Needed: the travelling nut of a screw actuator, 50,000 a year. It turns the rotation of a steel Tr14x3 right-hand screw, polished and greased, at about 80 rpm, into 3,500 N of push on a tubular rod.

Measure from the rear face of the 2 mm steel washer that takes the push, positive to the rear. The washer is 20.2 mm inside and 26.4 mm outside. Ahead of it, from −2 mm, the rod has an M20x1 left-hand internal thread 19.5 mm deep. A staked bump in the rod, at −3.9 mm, stands in to 19.3 mm diameter and must lock the nut.

The nut slides in a steel tube of 27 mm bore and guides the rod's inner end. When retracted it stops against a 45° cone in that tube, which narrows from 27 mm at +11 mm to 22 mm. The stop load is 450 N; a failed switch could raise it to 8,300 N.

Acetal runs well on polished, greased steel, so the nut can be one moulding, with its trapezoidal thread cut afterwards for accuracy. The thread runs the full 33 mm. That gives 648 mm² of flank and 5.4 MPa at rated push. I add 0.2 mm of flank play.

Most of that length hides inside the rod: a 19.5 mm spigot carries the M20x1 left-hand thread. Its 18.8 mm undercut, from −5 to −2 mm, receives the staked bump. A 26.7 mm collar, 3.5 mm thick, takes the washer at about 15 MPa.

Behind the collar a solid body would be thick and would sink, so eight 3 mm fins stand on a slim core. They run in the 27 mm tube, and their rear corners are cut at 45° to match its cone. With their draft, the fins offer 47 mm² there: 10 MPa at 450 N, but about 180 MPa if a switch fails, which would crush them. That case relies on the switches.

CAD program (build123d, mm):

```python
"""Drive nut."""

from math import radians, tan
from build123d import *

STROKE = 200
TRIP = 2.5
FREE_TRAVEL = STROKE - 2 * TRIP
ROD_THREAD = 20
RELIEF_L = 3
TUBE_X = -101
GUIDE_L = 27
NUT_D, NUT_L, NUT_SPIGOT, NUT_COLLAR, NUT_RELIEF_D, NUT_TAIL_D, FIN_W, FINS = 26.7, 13.5, 19.5, 3.5, 18.8, 22, 3, 8
WASHER_T = 2
ROD_END = TUBE_X + GUIDE_L + FREE_TRAVEL
NUT_X = ROD_END + WASHER_T
SCREW_X = -99.5
SCREW_D = 14
LEAD = 3
NUT_BORE = 11
NUT_ROOT = 14.5
FLANK_PLAY = 0.2


def drafted(sketch, z0, z1, angle):
    """The sketch laid at z0 and narrowing by the angle toward z1."""
    solid = Solid.extrude_taper(sketch.face(), (0, 0, abs(z1 - z0)), angle)
    return Pos(0, 0, z0) * (solid if z1 > z0 else solid.mirror(Plane.XY))


def turned(*outline):
    """A body of revolution about z from (diameter, z) corners."""
    with BuildPart() as part:
        with BuildSketch(Plane.XZ):
            Polygon(*[(d / 2, z) for d, z in outline], align=None)
        revolve(axis=Axis.Z)
    return part.part


def grooves(pitch_d, width, floor_d, open_d, flank, lead, start, turns):
    """The turns of a right-handed thread groove that has this width at the pitch diameter."""
    floor, mouth = (width / 2 + way * abs(d - pitch_d) / 2 * tan(radians(flank)) for d, way in ((floor_d, -1), (open_d, 1)))
    with BuildPart() as turn:
        with BuildLine():
            Helix(lead, lead, pitch_d / 2)
        with BuildSketch(Plane.XZ):
            Polygon((floor_d / 2, -floor), (open_d / 2, -mouth), (open_d / 2, mouth), (floor_d / 2, floor), align=None)
        sweep(is_frenet=True)
    return [Pos(0, 0, start + k * lead) * turn.part for k in range(turns)]


def drive_nut_blank(front_bore, rear_bore):
    with BuildSketch() as fin:
        Rectangle(NUT_D + 1, FIN_W)
    with BuildPart() as part:
        add(turned((0, -NUT_SPIGOT), (ROD_THREAD - 1, -NUT_SPIGOT), (ROD_THREAD, 0.5 - NUT_SPIGOT), (ROD_THREAD, 0), (NUT_D, 0),
                   (NUT_D, NUT_COLLAR), (ROD_THREAD - 1, NUT_COLLAR), (ROD_THREAD - 1.3, NUT_L), (0, NUT_L)))
        with PolarLocations(0, FINS // 2, angular_range=180):
            add(drafted(fin.sketch, 1, NUT_L, 1))
        heel = NUT_D - 0.2
        add(turned((front_bore, -NUT_SPIGOT), (NUT_D, -NUT_SPIGOT), (NUT_D, 0), (heel, NUT_L - (heel - NUT_TAIL_D) / 2), (NUT_TAIL_D, NUT_L), (rear_bore, NUT_L)), mode=Mode.INTERSECT)
    return part.part


def ring(inside, outside, length):
    return turned((inside, 0), (outside, 0), (outside, length), (inside, length))


start = (SCREW_X - NUT_X + NUT_SPIGOT + LEAD / 2) % LEAD - NUT_SPIGOT - 2 * LEAD
with BuildPart() as part:
    add(drive_nut_blank(NUT_BORE, NUT_BORE))
    add(grooves(SCREW_D - LEAD / 2, LEAD / 2 + FLANK_PLAY, NUT_ROOT, NUT_BORE - 0.4, 15, LEAD, start, int((NUT_SPIGOT + NUT_L) / LEAD) + 3), mode=Mode.SUBTRACT)
    add(Pos(0, 0, -WASHER_T - RELIEF_L) * ring(NUT_RELIEF_D, NUT_D, RELIEF_L), mode=Mode.SUBTRACT)

result = part.part
```
